This part holds a robot's controller together so that it slides into the base from the rear as one unit of roughly 2 kg. Use x forward from the mounting faces, y to the left of the base's centre line and z up from the foot.

- Base: three M4 threads in faces at x 0, at (y, z) = (−30, 202), (−48, 202) and (−48, 23), reached from the rear.
- Boards: upright, the first at y 0, on four press-in standoffs that stand 5 proud and need 4.2 holes, at x 10 and 102, z 92 and 186.
- Heat plate: its rear edge at x 0 has M4 threads at y −73.5, z 47, 109 and 171. A power supply on it reaches y −28.5, from x 8 forward.
- Two clamps, 9.5 high, enter from the rear afterwards at z 28 and 190, between y −77.5 and −57.5.

Rails place the heat plate and panel windows place the boards, so allow 1.5 sideways each way at both sets of screws. Indoors, 1,500 a year.

Boards and screws need two faces at right angles, so one bend is enough: 5052-H32 sheet, 3 mm thick, laser cut and folded with a 3 mm inside radius. This alloy folds well, and a flat cutting program needs no tool of its own.

The side wall is 115 long and 161 high. Its face at y −5 puts the first board at 0 on the standoffs, and its back stays 20 mm clear of the power supply. The four standoff holes are reamed for the press fit.

The rear wall lies flat on the base's bosses. Tabs at top and bottom reach the three base screws. A tongue runs out to the heat plate, but only between z 40 and 178, so both clamps can pass above and below it from the rear.

All six screw holes are slots, 4.5 wide with 3 mm of travel along y. That gives the 1.5 each way, so the boards can be set to the panel while the heat plate stays on its rails.

CAD program (CadQuery, mm):

```python
"""Controller carrier. The mounting faces, the brief's x 0, lie at x = -154 here; y and z are the brief's."""

import cadquery as cq

CLEARANCE = {2.5: 2.9, 3: 3.4, 4: 4.5, 5: 5.5}
CARRIER_T, CARRIER_X, CARRIER_Y, CARRIER_Z, CARRIER_FRONT, CARRIER_TAB = 3, -154, (-80.5, -5), (32, 193), -42, (-56, -22, 16)
CARRIER_SCREWS, CARRIER_SLOT = [(-30, 202), (-48, 202), (-48, 23)], 3
HEAT_T = 8
HEAT_Y = -77.5
HEAT_SCREWS = [(HEAT_Y + HEAT_T / 2, z) for z in (47, 109, 171)]
BOARD_POSTS = [(-144, 92), (-52, 92), (-144, 186), (-52, 186)]
POST_D = 4.2


def oblong(ys, zs):
    """A plate of the rear wall between these y and z."""
    return (
        cq.Workplane("YZ", origin=(CARRIER_X - CARRIER_T, 0, 0))
        .center(sum(ys) / 2, sum(zs) / 2)
        .rect(ys[1] - ys[0], zs[1] - zs[0])
        .extrude(CARRIER_T)
    )


def carrier_web(end):
    """The carrier's rear wall as far as this y, with slotted tabs for the base and, between the wedge clamps, for the heat plate."""
    base_tabs = oblong(CARRIER_TAB[:2], (CARRIER_Z[0] - CARRIER_TAB[2], CARRIER_Z[1] + CARRIER_TAB[2]))
    heat_tab = oblong((CARRIER_Y[0], CARRIER_TAB[1]), (HEAT_SCREWS[0][1] - 7, HEAT_SCREWS[-1][1] + 7))
    slots = (
        cq.Workplane("YZ", origin=(CARRIER_X - CARRIER_T - 1, 0, 0))
        .pushPoints(CARRIER_SCREWS + HEAT_SCREWS)
        .slot2D(CARRIER_SLOT + CLEARANCE[4], CLEARANCE[4])
        .extrude(CARRIER_T + 2)
    )
    return (
        oblong((CARRIER_TAB[0], end), CARRIER_Z)
        .union(base_tabs.edges("|X").fillet(3))
        .union(heat_tab.edges("|X").fillet(3))
        .cut(slots)
    )


def make_controller_carrier():
    x, y, (z0, z1), t = CARRIER_X, CARRIER_Y[1], CARRIER_Z, CARRIER_T
    posts = (
        cq.Workplane("XZ", origin=(0, y + 0.5, 0))
        .pushPoints(BOARD_POSTS)
        .circle(POST_D / 2)
        .extrude(t + 1.5)
    )
    return (
        cq.Workplane("XY", origin=(0, 0, z0))
        .moveTo(x, y - 3 * t)
        .lineTo(x, y - 2 * t)
        .tangentArcPoint((x + t, y - t), relative=False)
        .lineTo(CARRIER_FRONT, y - t)
        .lineTo(CARRIER_FRONT, y)
        .lineTo(x + t, y)
        .tangentArcPoint((x - t, y - 2 * t), relative=False)
        .lineTo(x - t, y - 3 * t)
        .close()
        .extrude(z1 - z0)
        .union(carrier_web(y - 3 * t))
        .cut(posts)
    )


result = make_controller_carrier()
```
